- The pot of a stovetop pressure cooker whose oval lid seals from inside, against the underside of the mouth.
- Heights count from the hob. That underside lies 185 mm up.
- Lid: 213.4 by 187.3 mm over its rim, which bears flat on the underside. It goes in crosswise through the mouth. Its raised middle, 194.3 by 170.5 mm, stands in the mouth. The gasket touches along an oval of 200 by 176 mm.
- Handle brackets are curved to a 230 mm outside diameter. They sit at opposite ends of the mouth's long axis, each on two 4 mm rivets: at 141.5 and 162.5 mm on one side, 147 and 168 mm on the other. Each rivet pulls up to 400 N.
- Holds at least 7 litres; weighs 1.8 kg at most.
- 80 kPa in use, up to 240 kPa if the vent blocks. In use it must not rock on the hob.
- 200,000 a year.

The mouth has to pass the lid one way and stop it the other. At 196 by 172 mm it clears the lid's short axis by 8.7 mm, leaves about 0.8 mm round the raised middle, and keeps its edge 2 mm inside the gasket's line.

I draw it from 3.04 mm aluminium 3003 sheet: about 1.5 kg and 7.1 litres. The cup alone needs a blank of about 468 mm for a 227 mm mean diameter, a ratio of 2.1. That is too much for one draw, so it takes three, with the wall annealed after the first. The shoulder is then rolled in and the mouth sheared.

The shoulder's outside radius is 8 mm. Its underside stays flat out to 107 mm from the axis, just beyond the lid's rim at 106.7 mm.

The base is dished up by 1.5 mm. I estimate that 80 kPa presses it out by 1.1 mm, so the pot still stands on its rim. Above about 205 kPa it may begin to yield locally; that needs a test. Rivet holes are 4.1 mm; the rivets swell to fill them.

CAD program (CadQuery, mm):

```python
"""Body."""

import math

import cadquery as cq

BODY_R, BODY_H, BASE_FILLET, SHOULDER_FILLET = 115, 188, 16, 8
BODY_T = 3.04  # stock sheet
BASE_DISH = 1.5  # 80 kPa presses the base out by 1.1, so the pot stays on its rim
MOUTH_A, MOUTH_B = 98, 86  # half axes; both edges are broken, and drawn sharp
RING_Z, RING_D, RING_DEPTH = (37, 55), 2, 0.3  # two rings cut into the wall on the lathe
BRACKET_T = 2.9
RIVET_PITCH = 21
RIVET_GRIP = 6
RIVET_HOLE = 4.1  # setting swells the rivets until they fill their holes steam-tight; they are drawn unswollen
LONG_Z = 152
HELPER_Z = 157.5


def turned(inset):
    """The closed pot with its dished base, outside (0) or inside (BODY_T)."""
    r, top = BODY_R - inset, BODY_H - inset
    corner, shoulder = BASE_FILLET - inset, SHOULDER_FILLET - inset
    flat_r = BODY_R - BASE_FILLET
    dish_r = (flat_r**2 + BASE_DISH**2) / (2 * BASE_DISH)
    half_angle = math.asin(flat_r / dish_r) / 2
    dish_mid = (
        dish_r * math.sin(half_angle),
        inset + BASE_DISH - dish_r * (1 - math.cos(half_angle)),
    )
    corner_mid = (
        flat_r + corner * math.sqrt(0.5),
        BASE_FILLET - corner * math.sqrt(0.5),
    )
    return (
        cq.Workplane("XZ")
        .moveTo(0, BASE_DISH + inset)
        .threePointArc(dish_mid, (flat_r, inset))
        .threePointArc(corner_mid, (r, BASE_FILLET))
        .lineTo(r, top - shoulder)
        .tangentArcPoint((r - shoulder, top), relative=False)
        .lineTo(0, top)
        .close()
        .revolve(360, (0, 0, 0), (0, 1, 0))
    )


rings = (
    cq.Workplane("XZ")
    .pushPoints([(BODY_R - RING_DEPTH + RING_D / 2, z) for z in RING_Z])
    .circle(RING_D / 2)
    .revolve(360, (0, 0, 0), (0, 1, 0))
)
mouth = (
    cq.Workplane("XY", origin=(0, 0, BODY_H))
    .ellipse(MOUTH_A, MOUTH_B)
    .extrude(-2 * BODY_T)
)
body = turned(0).cut(turned(BODY_T)).cut(rings).cut(mouth)

for side, z in ((-1, LONG_Z), (1, HELPER_Z)):
    rivet_holes = (
        cq.Workplane("YZ", origin=(side * (BODY_R + BRACKET_T), 0, z))
        .pushPoints([(0, -RIVET_PITCH / 2), (0, RIVET_PITCH / 2)])
        .circle(RIVET_HOLE / 2)
        .extrude(-side * 2 * RIVET_GRIP)
    )
    body = body.cut(rivet_holes)

result = body
```
